- Links a robot's shoulder (J2) to its elbow (J3), 845 mm apart. 200 a year; IP54.
- Heights run outward from J2's reducer face, which has a 170 mm pilot, nine M12 on 136 mm and a 10 mm hole on 152, for a pin that this part holds.
- J3's reducer face is at −19 mm: 132 mm pilot, nine M10 on 104, 8 mm pin hole on 118. Both look outward.
- Stop posts reach from 6 to 42 mm. J2's, 44 across at radius 150, stand 178° forward and 135° back of upright; travel is 140° forward, 80° back.
- J3's posts, 36 across at radius 140, turn with the elbow: at home 63.5° forward and 24.5° back of upright. Travel is 80° down, 155° up.
- Both reducers are greased through this part, 24 mm off axis.
- Two conduit holders sit outside, each on two M5 screws 20 mm apart, which go in with sealant.
- To set zero at home, a 6 mm pin in this part points at a dimple at each joint: 19° forward of upright on the ring round J2's reducer, at radius 140 mm, and 162° forward on the boss round J3's, at radius 110.
- Loads: 4500 N m sideways; 55 kN at J2's posts, 28 kN at J3's.

Sideways bending decides the section. I make the arm a closed box about 63 mm deep, tapering from 196 to 172 mm wide, with 6 mm walls. At mid-length 4500 N m gives 73 MPa. Ductile iron carries that and is more than twice as stiff as aluminium. A sand core makes the hollow in one piece.

Both reducers look outward, so the screws must come from outside. Each hub is a 23 mm plate at the bottom of a round well, 162 and 126 mm wide, whose rim takes a gasketed cover. The grease ports are in the same wells.

The wells interrupt the box, so the inner wall grows to 11 mm near J2 and 9 mm near J3, then thins out gradually. Ribs 6 mm thick tie the walls together there.

Three stop lugs, 48 mm wide, grow out of the hubs, so a blow goes into the hub and not into a thin wall. One lug serves both of J3's posts.

The model, in FreeCAD:

```python
"""Lower arm. J2's axis is the y axis, J3 lies up z, and forward is -x.

Outward is +y, which the comments call the back. J2's reducer face, where the brief's heights start, is at y = 135.
"""

import math
import FreeCAD as App
import Part
from FreeCAD import Vector

ARM_LENGTH = 845  # J2 to J3
DRAFT = 1.2  # on sand-cast walls
STOCK = 3  # on cast faces that are machined
PRINT = 35  # core print beyond the casting
LEAD = 0.5  # lead-in chamfer
POINT = 0.18
PITCH = {5: 0.8}
CLEAR = {10: 11, 12: 13.5}  # ISO 273, medium
MAIN_GEAR = {"screw": 12, "out_d": 170, "out_z": 70, "out_pcd": 136, "dowel": 10, "dowel_pcd": 152}  # 1800 N m, J1 and J2
ELBOW_GEAR = {"screw": 10, "out_d": 132, "out_z": 58, "out_pcd": 104, "dowel": 8, "dowel_pcd": 118}  # 800 N m, J3
GEAR_SEAT = 55
CARRIER_PILOT = 8
HUB_T = 23
HUB_RELIEF = 14
CARRIER_ANGLES = [third + a for third in (0, 120, 240) for a in (40, 60, 80)]
PINS = {8: 10, 10: 12}  # depth for a diamond pin's shank, by diameter; a pilot centres each joint, and one pin only clocks it
CARRIER_PIN = 50  # its angle on a carrier
GREASE_R = 24
SETTING_PIN = (6, 12)
RING_R = 142
J2_MOTOR_Y = 10
ARM_FACE, ARM_BACK, ARM_WALL = 180, 244, 6
ARM_LOW_R, ARM_TOP_R, ARM_HUB_R = 98, 86, 120
HUB_BLEND, LUG_BLEND = 20, 9  # where hubs and lugs flow into the front wall
ARM_RIB_T, ARM_RIBS = 6, ((-46, 40), (-40,))  # ribs from wall to wall behind the lugs, at J2 and at J3
ARM_DOUBLERS = ((5, 170, 300), (3, 150, 240))  # at each end the walls are thicker by so much, up to there, and run out there
WELL_LAP, WELL_RIM = 14, 13  # the wells' covers, and the rim that they are screwed to
LUG_W, LUG_T, LUG_Y, LOW_LUG_R, LOW_LUG_ANGLE, TOP_LUG_R, TOP_LUG_ANGLE = 48, 34, 140, 147, -19, 132, 198
BACK_LUG_ANGLE = 36  # J2's second lug, for the rear stop
HOLDER_X, HOLDER_Z = 25, (280, 465)  # the conduit's two holders on the back of the arm
BOSS_R = 114
J3_MOTOR_Y = 3
TRUNK_D = 34.5
HOLDER_L = 36
HOLDER_WALL = 4.75
HOLDER_SCREWS = 20
X, Y, Z = Vector(1, 0, 0), Vector(0, 1, 0), Vector(0, 0, 1)


def polar(r, angle):
    return r * math.cos(math.radians(angle)), r * math.sin(math.radians(angle))


def circle_of(pcd, count, start=0):
    """Spots on a pitch circle: so many, evenly spaced, or at the angles listed."""
    angles = [k * 360 / count for k in range(count)] if isinstance(count, int) else count
    return [polar(pcd / 2, start + a) for a in angles]


def closed(spans):
    """A wire through single points and arcs of three points, joined by lines."""
    edges = []
    for span, following in zip(spans, spans[1:] + spans[:1]):
        if len(span) == 3:
            edges.append(Part.Arc(*span).toShape())
        edges.append(Part.LineSegment(span[-1], following[0]).toShape())
    return Part.Wire(edges)


def outline(corners, origin, u_dir, v_dir):
    """A closed wire. A corner (u, v, r) is rounded by r."""
    points = [origin + u_dir * c[0] + v_dir * c[1] for c in corners]
    spans = []
    for k, corner in enumerate(corners):
        p = points[k]
        if len(corner) < 3:
            spans.append([p])
            continue
        r = corner[2]
        back = (points[k - 1] - p).normalize()
        ahead = (points[(k + 1) % len(points)] - p).normalize()
        half = back.getAngle(ahead) / 2
        reach = r / math.tan(half)
        inward = (back + ahead).normalize()
        spans.append([p + back * reach, p + inward * (r / math.sin(half) - r), p + ahead * reach])
    return closed(spans)


def band_arcs(circles):
    """Start, middle and end of each arc of a band laid anticlockwise round circles (u, v, r)."""
    normals = [math.atan2(b[1] - a[1], b[0] - a[0]) - math.acos((a[2] - b[2]) / math.dist(a[:2], b[:2]))
               for a, b in zip(circles, circles[1:] + circles[:1])]
    sweeps = [(normals[k - 1], (normals[k] - normals[k - 1]) % math.tau) for k in range(len(circles))]
    return [[(u + r * math.cos(start + f * sweep), v + r * math.sin(start + f * sweep)) for f in (0, 0.5, 1)]
            for (u, v, r), (start, sweep) in zip(circles, sweeps)]


def inset(circles, by):
    return [(u, v, r - by) for u, v, r in circles]


def band(circles, y):
    """A wire of arcs and their common tangents, at height y."""
    return closed([[Vector(u, y, v) for u, v in arc] for arc in band_arcs(circles)])


def oblong(at, length, width, corner):
    """A rounded rectangle, length along x and width along z."""
    a, b = length / 2, width / 2
    return outline([(-a, -b, corner), (a, -b, corner), (a, b, corner), (-a, b, corner)], at, X, Z)


def tapered(at, length, width, corner, height, taper):
    """A drafted oblong block, which narrows from its foot; a negative height goes to the front."""
    by = abs(height) * math.tan(math.radians(taper))
    return Part.makeLoft([oblong(at, length, width, corner),
                          oblong(at + Y * height, length - 2 * by, width - 2 * by, corner - by)], True, True)


def turned(profile, at, way=1):
    """Revolves a half section of (radius, height) corners about y; heights run from at, along +y or, if way is -1, -y."""
    return Part.Face(outline(profile, at, X, Y * way)).revolve(at, Y, 360)


def sleeve(outer, inner, start, end, at, way=1):
    return turned([(inner / 2, start), (outer / 2, start), (outer / 2, end), (inner / 2, end)], at, way)


def core_of(d, depth, kind, fine):
    """Diameter and full depth of the drill that opens these holes."""
    if kind == "tap":
        pitch = fine or PITCH[d]
        return round(d - pitch + 0.01, 1), depth + 2.5 * pitch
    return (d - 0.2, depth + 0.5) if kind == "ream" else (d, depth)


def drill(at, way, spots, d, depth, kind="drill", fine=None):
    """Tools for holes at spots (x, z) from a point of the face, which faces way."""
    core, deep = core_of(d, depth, kind, fine)
    step = [(d / 2, -depth), (core / 2, -depth)] if core < d else []
    profile = [(0, 0), (d / 2, 0)] + step + [(core / 2, -deep), (0, -deep - POINT * core)]
    return [turned(profile, at + Vector(x, 0, z), way) for x, z in spots]


def edge_of(part, at):
    """The outline of the machined face round a point."""
    faces = [f for f in part.Faces if isinstance(f.Surface, Part.Plane)
             and abs(f.Surface.Axis.y) > 0.9999 and abs(f.CenterOfMass.y - at.y) < LEAD / 2]
    return min((f.OuterWire for f in faces), key=lambda wire: (wire.BoundBox.Center - at).Length).Edges


def carrier_seat(seat, gear):
    """Rim, pilot, screw face, pin hole and screw holes of the hub on a reducer's carrier; seat is the centre of the carrier's face."""
    rim, back = seat - Y * CARRIER_PILOT, seat + Y * HUB_T
    d, inner = gear["out_d"], gear["out_pcd"] - 30
    return [sleeve(d + 34, d - 2 * STOCK - 2, 0, STOCK + 1, rim, -1),
            turned([(inner / 2, 0), (d / 2 + LEAD, 0), (d / 2, -LEAD), (d / 2, -CARRIER_PILOT), (inner / 2, -CARRIER_PILOT)], rim, -1),
            sleeve(gear["out_pcd"] + 2 * gear["screw"], gear["out_pcd"] - 34, 0, STOCK + 1, back),
            *drill(seat, -1, circle_of(gear["dowel_pcd"], [-CARRIER_PIN]), gear["dowel"], PINS[gear["dowel"]], "ream"),
            *drill(seat, -1, circle_of(gear["out_pcd"], CARRIER_ANGLES), CLEAR[gear["screw"]], HUB_T + 1)]


def grease_ports(seat):
    return drill(seat + Y * (HUB_T + STOCK), 1, circle_of(2 * GREASE_R, 2), 10, HUB_T - HUB_RELIEF + STOCK + 3, "tap", fine=1)


def hub_recess(gear):
    """Half section of the cast recess that a carrier sits in, from the rim to the axis; heights from the carrier's face."""
    pilot, relief = gear["out_d"] / 2 - STOCK, gear["out_pcd"] / 2 - 14
    return [(pilot, -CARRIER_PILOT - STOCK), (pilot - 0.5, -STOCK, 2), (relief, -STOCK), (relief - 1, HUB_RELIEF, 3), (0, HUB_RELIEF)]


HOLDER_SPOTS = [(0, s * HOLDER_SCREWS / 2) for s in (-1, 1)]
ARM_JOINTS = [(Vector(0, J2_MOTOR_Y + GEAR_SEAT + MAIN_GEAR["out_z"], 0), MAIN_GEAR),
              (Vector(0, J3_MOTOR_Y + GEAR_SEAT + ELBOW_GEAR["out_z"], ARM_LENGTH), ELBOW_GEAR)]
ARM_ENDS = [(0, 0, ARM_LOW_R), (0, ARM_LENGTH, ARM_TOP_R)]  # x, z and radius
ARM_WELLS = [gear["out_pcd"] + 2 * gear["screw"] + 2 for _, gear in ARM_JOINTS]  # under covers at the back, for the hubs' screws and grease nipples
ARM_RESTS = [Vector(0, ARM_BACK, z) for _, z, _ in ARM_ENDS]
ARM_HOLDER_FACES = [Vector(HOLDER_X, ARM_BACK, z) for z in HOLDER_Z]
HOLDER_FACE = (TRUNK_D + 2 * HOLDER_WALL + 8, HOLDER_L + 8)
ARM_LUGS = [(LOW_LUG_ANGLE, 0, LOW_LUG_R, MAIN_GEAR), (TOP_LUG_ANGLE, ARM_LENGTH, TOP_LUG_R, ELBOW_GEAR), (BACK_LUG_ANGLE, 0, LOW_LUG_R, MAIN_GEAR)]


def make_lug(angle, z, r, gear):
    """A stop lug, drawn straight up from its joint and then turned to its angle."""
    root, tip, high = gear["out_d"] / 2 + 2, r + LUG_T / 2, ARM_FACE - LUG_Y
    joint = Vector(0, ARM_FACE, z)
    foot = joint + Z * ((root + tip) / 2)
    base = tapered(foot, LUG_W + 2 * LUG_BLEND, tip - root + 2 * LUG_BLEND, 7 + LUG_BLEND, ARM_WALL - 1, 2 * DRAFT)
    lug = tapered(foot, LUG_W, tip - root, 7, -(high + LUG_BLEND + 1), DRAFT)
    stop_lug = base.fuse(lug).removeSplitter()
    corner = [e for e in stop_lug.Edges
              if abs(e.CenterOfMass.y - ARM_FACE) < 0.01
              and abs(e.CenterOfMass.x) < LUG_W / 2 + 0.1
              and abs(e.CenterOfMass.z - foot.z) < (tip - root) / 2 + 0.1]
    stop_lug = stop_lug.makeFillet(LUG_BLEND - 1, corner)
    stop_lug = stop_lug.cut(turned([(root + 7, high + 2 * LUG_BLEND), (root + 9, high, LUG_BLEND), (2 * tip, high), (2 * tip, high + 2 * LUG_BLEND)], joint, -1))
    return stop_lug.rotated(joint, Y, angle)


def arm_outer():
    height = ARM_BACK - 1 - ARM_FACE
    by = height * math.tan(math.radians(DRAFT))
    arm = Part.makeLoft([band(ARM_ENDS, ARM_FACE), band(inset(ARM_ENDS, by), ARM_FACE + height)], True, True)
    for rest, (_, _, r) in zip(ARM_RESTS, ARM_ENDS):
        arm = arm.fuse(turned([(0, -4), (r - 3, -4), (r - 3.5, STOCK), (0, STOCK)], rest))
    for face in ARM_HOLDER_FACES:
        arm = arm.fuse(tapered(face - Y * 4, HOLDER_FACE[0] - 5, HOLDER_FACE[1] - 5, 6, 4 + STOCK, 4 * DRAFT))
    arm = arm.removeSplitter()
    for (seat, gear), wide in zip(ARM_JOINTS, (ARM_HUB_R, ARM_TOP_R + HUB_BLEND / 2)):
        face, rim = ARM_FACE - seat.y, gear["out_d"] / 2 + 10
        hub = turned(hub_recess(gear)[::-1] + [(rim, -CARRIER_PILOT - STOCK), (rim + 1.5, face - 2.5, HUB_BLEND - 4), (wide, face), (wide - 0.2, face + ARM_WALL, 2), (0, face + ARM_WALL)], seat)
        if gear is ELBOW_GEAR:  # this blend ends with the arm's outline
            hub = hub.common(Part.Face(band(ARM_ENDS, ARM_FACE)).extrude(Y * (-ARM_FACE / 2)))
        arm = arm.fuse(hub).removeSplitter()
    for lug in ARM_LUGS:  # each stop lug grows out of its hub, which takes its load
        arm = arm.fuse(make_lug(*lug)).removeSplitter()
    return arm


def arm_room():
    front, back = ARM_FACE + ARM_WALL, ARM_BACK - 1 - ARM_WALL
    # a closed box from well to well
    room = Part.Face(band(inset(ARM_ENDS, ARM_WALL + 1), front)).extrude(Y * (back - front))
    room = room.makeFillet(3, [e for e in room.Edges if e.BoundBox.YLength < 1])
    for (seat, gear), well, ribs, (thicker, full, end), s in zip(ARM_JOINTS, ARM_WELLS, ARM_RIBS, ARM_DOUBLERS, (1, -1)):
        along = Z * s  # from this hub toward the other
        for wall, by in ((front, thicker), (back, -thicker / 2)):
            doubler = [(wall - by, 0), (wall, 0), (wall + by, well / 4), (wall + by, full), (wall - by / 8, end), (wall - by, end)]
            room = room.cut(Part.Face(outline(doubler, Vector(-ARM_LOW_R, 0, seat.z), Y, along)).extrude(X * (2 * ARM_LOW_R)))
        for x in ribs:  # its end is hollowed, so that it lets go of the walls gently
            rib = [(front - 1, 0), (back + 1, 0), (back + 1, end), (back - 12, full + 20, 10), (front + 12, full + 20, 10), (front - 1, end)]
            room = room.cut(Part.Face(outline(rib, Vector(x - ARM_RIB_T / 2, 0, seat.z), Y, along)).extrude(X * ARM_RIB_T))
        room = room.cut(Part.makeCylinder(well / 2 + WELL_LAP, WELL_RIM, Vector(0, ARM_BACK - WELL_RIM, seat.z), Y))
        floor, top = HUB_T + STOCK, ARM_BACK + PRINT - seat.y
        room = room.fuse(turned([(0, floor), (well / 2 + 2, floor, 4), (well / 2, floor + 16), (well / 2, top), (0, top)], seat)).removeSplitter()
    return room


# The raw casting: the pattern's body less its core
arm = arm_outer().cut(arm_room()).removeSplitter()

tools = []
for rest, (_, _, r), well in zip(ARM_RESTS, ARM_ENDS, ARM_WELLS):
    tools.append(sleeve(2 * r, well - 2, 0, STOCK + 1, rest))
for seat, gear in ARM_JOINTS:
    tools += carrier_seat(seat, gear)
for seat, gear in ARM_JOINTS:
    tools += grease_ports(seat)
for face in ARM_HOLDER_FACES:
    tools.append(Part.Face(oblong(face, *HOLDER_FACE, 8)).extrude(Y * (2 * STOCK)))
for face in ARM_HOLDER_FACES:
    tools += drill(face, 1, HOLDER_SPOTS, 5, 9, "tap")
for (angle, z, _, _), r in zip(ARM_LUGS, (RING_R + SETTING_PIN[0] / 2, BOSS_R + 1)):
    tools += drill(Vector(0, LUG_Y, z), -1, [polar(r, 90 - angle)], *SETTING_PIN, "ream")
for rest, well in zip(ARM_RESTS, ARM_WELLS):
    tools += drill(rest, 1, circle_of(well + WELL_LAP, 6, 90), 5, 9, "tap")
for tool in tools:
    arm = arm.cut(tool)
arm = arm.removeSplitter()

# Chamfers machined faces where they run out into the cast skin
machined = ARM_RESTS + ARM_HOLDER_FACES + [seat - Y * CARRIER_PILOT for seat, _ in ARM_JOINTS]
result = arm.makeChamfer(LEAD, [edge for at in machined for edge in edge_of(arm, at)])
Part.show(result)
```
